Needed: the cushion at each end of a robot shoulder's travel, 400 a year. A steel block runs in a curved groove of the arm and must be caught before it reaches the groove's end.

From the shoulder's axis:
- The groove lies between radii 90.5 and 110.5 mm. It is 30 mm deep; the wall at its end stands 10.5 mm higher, and the corners there have 6 mm radius.
- The block's face is radial and spans radii 91.5 to 109.5 mm, over 39 mm of the end wall's height.
- In normal work that face comes to within 31.5° of the groove's end and must not touch the cushion there. It should touch soon after.
- The drive can push with 1,960 N m.
- A runaway brings up to 310 J, once; the cushion is then replaced.

The cushion is a piece of the same ring as the groove. I give it 30° of arc, so the block meets it 1.5° beyond normal travel and the whole remaining length works as spring.

It spans radii 91.5 to 109.5 mm, like the block's face, and leaves 1 mm to each wall to bulge into. It is 40.5 mm high, as the wall behind it, which gives 38 cm³. The end that sits in the groove has corners of 6 mm radius to match.

The drive pushes with 1,960 / 0.1005 = 19.5 kN on 18 × 39 mm, or 28 MPa. Soft rubber would be crushed flat, so it is polyurethane of 60 Shore D, milled from plate.

A runaway means 8 J/cm³. I estimate that this fills all the room round the cushion, so there is no reserve, and the first arm must prove it.

The model, in CadQuery:

```python
"""Shoulder buffer."""

import math
import cadquery as cq


def polar(r, angle):
    return r * math.cos(math.radians(angle)), r * math.sin(math.radians(angle))


STOP_TRACK, STOP_DEPTH = (91.5, 109.5), 30  # radii of block, buffers and rib; depth of the groove
STOP_RIB_H = 10.5
STOP_CORNER = 6
BUFFER_ARC = 30

inner, outer = STOP_TRACK
half = BUFFER_ARC / 2

buffer = (
    cq.Workplane("XY")
    .moveTo(*polar(inner, -half))
    .lineTo(*polar(outer, -half))
    .threePointArc((outer, 0), polar(outer, half))
    .lineTo(*polar(inner, half))
    .threePointArc((inner, 0), polar(inner, -half))
    .close()
    .extrude((STOP_DEPTH + STOP_RIB_H) / 2, both=True)
    .edges("|Z")
    .filter(lambda e: e.Center().y < 0)
    .fillet(STOP_CORNER)
)

result = buffer
```
